Oil goes into our sealed transformer through an upright steel pipe, 42.4 mm outside and 36 mm inside. A relief valve then closes the pipe. This part joins the two, and its mouth has to lie 12 mm above the pipe's end.

The valve has an M30 x 1.5 thread, which starts 3 mm below its shoulder and ends at 14 mm. The shoulder, 33 mm across, must land metal on metal, because it limits the squeeze of a flat rubber gasket that lies round it, from 33 to 40 mm across. The valve is tightened to 30 N m and comes out only for refilling.

The pressure inside reaches 0.3 bar in a fault. Outside there is rain, frost and sun for 25 years. Plan for 400 a year.

The pipe's wall of 3.2 mm is too narrow for the gasket, so the socket widens it to a proper face. I turn it from S235 tube, which leaves little to bore out and welds to the pipe.

A spigot of 35.7 mm, 6 long, centres it in the pipe with 0.15 mm all round. The collar is 44 mm across and 12 high, which sets the mouth's height. Its chamfer leaves a flat of 42 mm, so the 40 mm gasket is carried to its edge. At the thread the chamfer is 0.5 mm, which leaves the valve's shoulder a land 1 mm wide.

The thread is 12 long, and below it the bore opens to 31 mm. The valve's tip, 14 mm down, runs out into that free space, so nothing stops it before the shoulder lands. From 3 to 12 mm the threads overlap, six turns. The socket's thread is tapped after welding, because the heat would distort it.

CAD program (FreeCAD, mm):

```python
"""Filler socket."""

import FreeCAD as App
import Part
from FreeCAD import Vector

EDGE = 0.5  # broken edges of turned pieces
PIPE_D = 42.4
PIPE_WALL = 3.2
SOCKET_D, SOCKET_H, SOCKET_SPIGOT, FILLER_THREAD = 44, 12, 6, 30
SOCKET_THREAD_L = 12


def turned(corners):
    """A solid turned about Z from its closed (radius, height) profile."""
    points = [Vector(u, 0, v) for u, v in corners]
    face = Part.Face(Part.makePolygon(points + points[:1]))
    return face.revolve(Vector(0, 0, 0), Vector(0, 0, 1), 360)


r, spigot, bore = SOCKET_D / 2, PIPE_D / 2 - PIPE_WALL - 0.15, FILLER_THREAD / 2
end = SOCKET_H - SOCKET_THREAD_L

result = turned([
    (bore + EDGE, -SOCKET_SPIGOT),
    (spigot - EDGE, -SOCKET_SPIGOT),
    (spigot, -SOCKET_SPIGOT + EDGE),
    (spigot, 0),
    (r, 0),
    (r, SOCKET_H - 1),
    (r - 1, SOCKET_H),
    (bore + EDGE, SOCKET_H),
    (bore, SOCKET_H - EDGE),
    (bore, end),
    (bore + EDGE, end - EDGE),
])
Part.show(result)
```
